Behind the calves of a reception robot lies its board bay, and this cover closes it. Seen from behind and measured from the centre of the bay's opening, the opening is 168 mm wide and 158 mm high. The white painted surface around it is flat out to 108 mm sideways and 103 mm up and down. M4 screws go through the cover and the shell at (±92, ±87).

A rotary main switch with a 26 mm face stands at (-45, 50), and a charging socket with a 20 mm face at (45, 50). Both are fixed to a panel behind, with their faces at the level of the cover, and staff use them daily. The electronics give off some heat. A technician must be able to take the cover off without unplugging anything. It works indoors; 200 are needed a year.

Because switch and socket belong to the panel behind, the cover only needs openings for them: 30 and 24 mm, which is 2 mm clear all round each face. So it lifts off without a wire.

The surface is flat, so a flat plate will do. I mill it from 3 mm ABS sheet, which needs no mould, and paint it like the shell. A laser would melt the edges of ABS and give off poisonous fumes, hydrogen cyanide among them. A 3 mm cutter gets into the slots. At 200 x 190 mm it laps the opening by 16 mm on every side. The 4.5 mm screw holes then sit 8 mm from the edge, in the middle of the lap. The corners are rounded by 12 mm.

For the heat there are twelve slots of 50 x 4 mm in two columns, centred 30 mm below the middle, under the switch and the socket. Together they open about 2,360 mm², and at 4 mm they are too narrow for a finger.

The model, in CadQuery:

```python
"""Hatch. Comes off without a wire: the main switch and the charging socket stand out through its two round openings. Its slots vent the board bay.
Drawn where it sits on the robot, with z up from the floor and y to the back: the centre of the bay's opening is at (0, 112, 390)."""

import cadquery as cq

HATCH_Y, HATCH_W, HATCH_H, HATCH_Z, HATCH_LAP = 112, 200, 190, 390, 16
HATCH_SCREWS = [(x * (HATCH_W - HATCH_LAP) / 2, HATCH_Z + z * (HATCH_H - HATCH_LAP) / 2) for x in (-1, 1) for z in (-1, 1)]
CLEAR = {2: 2.4, 3: 3.4, 4: 4.5, 5: 5.5, 6: 6.6, 8: 9}

HATCH_T = 3
SWITCH_AT = (-45, 440)
SOCKET_AT = (45, 440)


def rear(y):
    """An upright plane whose z points back; its x is the robot's -x and its y the robot's z."""
    return cq.Workplane(cq.Plane(origin=(0, y, 0), xDir=(-1, 0, 0), normal=(0, 1, 0)))


hatch = (
    rear(HATCH_Y)
    .center(0, HATCH_Z)
    .rect(HATCH_W, HATCH_H)
    .extrude(HATCH_T)
    .edges("|Y")
    .fillet(12)
    .copyWorkplane(rear(HATCH_Y))
    .center(0, HATCH_Z - 30)
    .rarray(64, 12, 2, 6)
    .slot2D(50, 4)
    .cutBlind(HATCH_T)
)
for points, d in ((HATCH_SCREWS, CLEAR[4]), ([SWITCH_AT], 30), ([SOCKET_AT], 24)):
    hatch = hatch.copyWorkplane(rear(HATCH_Y + HATCH_T)).pushPoints(points).hole(d)

result = hatch
```
